- Two of these hold the plate that carries a figure's neck above its shoulder bar.
- Datum: the top of the bar, on its centreline, at the figure's middle.
- The bar is a steel tube 30 mm wide, and the post is welded to it.
- The plate's underside lies 34 mm above the bar. The plate is 5 mm thick and comes off for service.
- Its M5 x 12 screws stand 43 mm to each side, 8 mm in front of and behind the centreline.
- Between the posts a lever sweeps 32 mm about the neck's axis, which lies 5 mm in front of the datum.
- Load: 50 N on the brow, 255 mm above the bar, from any side.
- 80 a year, for indoor use.

Flat bar does this with two saw cuts: mild steel 12 x 30, cut to 34 mm. The 30 mm lies across the full width of the bar, so the weld has the longest base against a push from the front. The stress there is small: 50 x 255 / 2 = 6.4 N·m on a modulus of 1,800 mm³, or 3.5 MPa.

The threads set the 12 mm. An M5 leaves 3.5 mm of steel on each side, and the inner face stays 37 mm from the middle, 5 clear of the lever.

The two holes are tapped 10 mm deep and drilled to 11.5. The screws reach 7 mm in through the plate, so they never bottom.

The model, in FreeCAD:

```python
"""Bridge post. Welded across the whole width of the shoulder bar.

The origin is the middle of its foot, 43 mm to the side of the datum; x runs along the bar.
BAR_TOP and BRIDGE_Z, the top of the neck's plate, are heights above the floor."""

import FreeCAD as App
import Part
from FreeCAD import Vector

SPINE = 30
BAR_TOP = 1398
POST_THREAD = 10
BRIDGE = (98, 47, 5)
BRIDGE_Z = 1437
BRIDGE_POST, BRIDGE_SCREWS = 12, (43, 8)


def holes(shape, z, points, d, depth):
    """Round holes down from the height z."""
    for x, y in points:
        shape = shape.cut(Part.makeCylinder(d / 2, depth, Vector(x, y, z - depth)))
    return shape


BRIDGE_POST_HIGH = BRIDGE_Z - BRIDGE[2] - BAR_TOP

screws = [(0, s * BRIDGE_SCREWS[1]) for s in (-1, 1)]
post = Part.makeBox(BRIDGE_POST, SPINE, BRIDGE_POST_HIGH, Vector(-BRIDGE_POST / 2, -SPINE / 2, 0))
post = holes(post, BRIDGE_POST_HIGH, screws, 5, POST_THREAD)
post = holes(post, BRIDGE_POST_HIGH, screws, 4.2, POST_THREAD + 1.5)

result = post
Part.show(result)
```
